- Closes the belt drive on the left cheek of a robot's forearm against spatter and grinding dust. It comes off for belt service.
- Datum: the bend axis where it crosses the arm's middle plane; y runs forward, z up.
- Seat: a flat machined rim, 80 mm left of the middle plane and 9 mm wide.
- The rim's outer edge lies 2 mm inside a band round these circles (y, z, radius): (0, 0, 55), (−250, −202, 300), (−372, 78, 20), (−362, 12, 30). Between the last and the first it is pressed in by a circle of 200 mm radius about (−240, −218).
- Ten M4 threads are spread evenly along a line 7.5 mm inside that band. The first is at (8.8, 46.7), where the line leaves the first circle for the second.
- Two pulleys and a shaft's end turn inside, and reach 92.7 mm from the middle plane.
- An 8 mm motor lead passes over the rear pulley. It reaches about 86 mm from the middle plane and 84 mm above the bend axis.
- One per robot, 40 robots a year.

The outline is a closed curve with a hollow underside, and the cover needs a stiff flat rim. A sand casting in A356 gives both from one simple pattern at this volume. Only the rim and the screw holes are machined.

The cover's edge is flush with the seat's. It stands 20 mm high with a 4.5 mm roof. The inside of the roof is therefore 95.5 mm from the middle plane, 2.8 mm clear of the pulleys.

The rim is about 10 mm wide, enough for a continuous seat but not for the counterbores. Each screw's head sits in a 7.6 mm counterbore with 12 mm of metal under it. An M4 × 20 then has 8 mm left for the thread, and no head stands out to catch a hose. The outer edge is rounded to 6 mm.

Without bosses, each counterbore would leave only about 1 mm of wall to the hollow. A sand casting's walls can lie that far off, so a counterbore could break through and let dust in to the belt. Each screw therefore has a round boss inside, 13 mm across at the counterbore's floor, which leaves 2.7 mm. The bosses hang from the roof and end 9 mm above the rim, 3 mm clear of the motor lead. They reach past the pulleys' ends, but lie at least 16 mm to the side of belt and pulleys. Carried down to the rim, the one at (−290.5, 90.5) would reach to 84 mm above the bend axis and could chafe the lead. The counterbores are therefore only 8 mm deep, which leaves 3 mm of boss under them. On the outside about 1.3 mm is left, and the counterbore cuts into the rounded edge. A break there opens no way in, but the edges must be deburred.

The part in CadQuery (millimetres):

```python
"""Left belt cover."""

import math
import cadquery as cq

CLEAR = 4.5  # clearance hole of M4
STOCK, DRAFT = 3, 1.5  # on machined faces of castings; degrees
RIM, COVER, RIM_WIDTH, SCREWS = 80, 100, 9, 10
OUTLINE = [(0, 0, 55), (-250, -202, 300), (-372, 78, 20), (-362, 12, 30), (-240, -218, -200)]
COVER_WALL, COVER_SEAT = 4.5, 12  # the screws' heads stand this far from the rim
BOSS_D, BOSS_END = 13.4, 9  # round each counterbore: 13 across at its floor, after draft; it ends so far from the rim, clear of the motor lead


def banded(rounds, grow=0):
    """The outline that a band encloses, laid anticlockwise round circles (u, v, radius); a negative radius presses it in."""
    rounds, runs = [(u, v, r + grow) for u, v, r in rounds], []
    for (au, av, r), (bu, bv, s) in zip(rounds, rounds[1:] + rounds[:1]):
        angle = math.atan2(bv - av, bu - au) - math.acos((r - s) / math.hypot(bu - au, bv - av))
        u, v = math.cos(angle), math.sin(angle)
        runs.append(((au + u * r, av + v * r), (bu + u * s, bv + v * s)))
    band = cq.Workplane("YZ", origin=(RIM - STOCK, 0, 0)).moveTo(*runs[0][0])
    for (_, q), (n, _) in zip(runs, runs[1:] + runs[:1]):
        band = band.lineTo(*q).tangentArcPoint(n, relative=False)
    return band.close()


def cover_pad(inset, out, edge):
    """The fork's outline, drafted from the cover's raw rim."""
    return banded(OUTLINE, -inset).extrude(out, taper=DRAFT).faces(">X").edges().fillet(edge)


def cover_screws():
    rim = banded(OUTLINE, -3 - RIM_WIDTH / 2).val()
    return [(round(p.y, 1), round(p.z, 1)) for p in (rim.positionAt(k / SCREWS) for k in range(SCREWS))]


screws = cover_screws()

# the bosses hang from the roof
bosses = (
    cq.Workplane("ZY", origin=(COVER, 0, 0))
    .pushPoints([(z, y) for y, z in screws])
    .circle(BOSS_D / 2)
    .extrude(COVER - RIM - BOSS_END, taper=DRAFT)
)
room = cover_pad(RIM_WIDTH + 3, COVER - RIM + STOCK - COVER_WALL, 2).cut(bosses)

# the rim is faced
facing = cq.Workplane("YZ", origin=(RIM, -170, 20)).rect(470, 170).extrude(-(2 * STOCK + 1))
cover = cover_pad(2, COVER - RIM + STOCK, 6).cut(room).cut(facing)

# screw holes
cover = (
    cover.copyWorkplane(cq.Workplane("YZ", origin=(COVER, 0, 0)))
    .pushPoints(screws)
    .cboreHole(CLEAR, 7.6, COVER - RIM - COVER_SEAT)
)

# drawn on the right, the cover belongs on the left
result = cover.mirror("YZ")
```
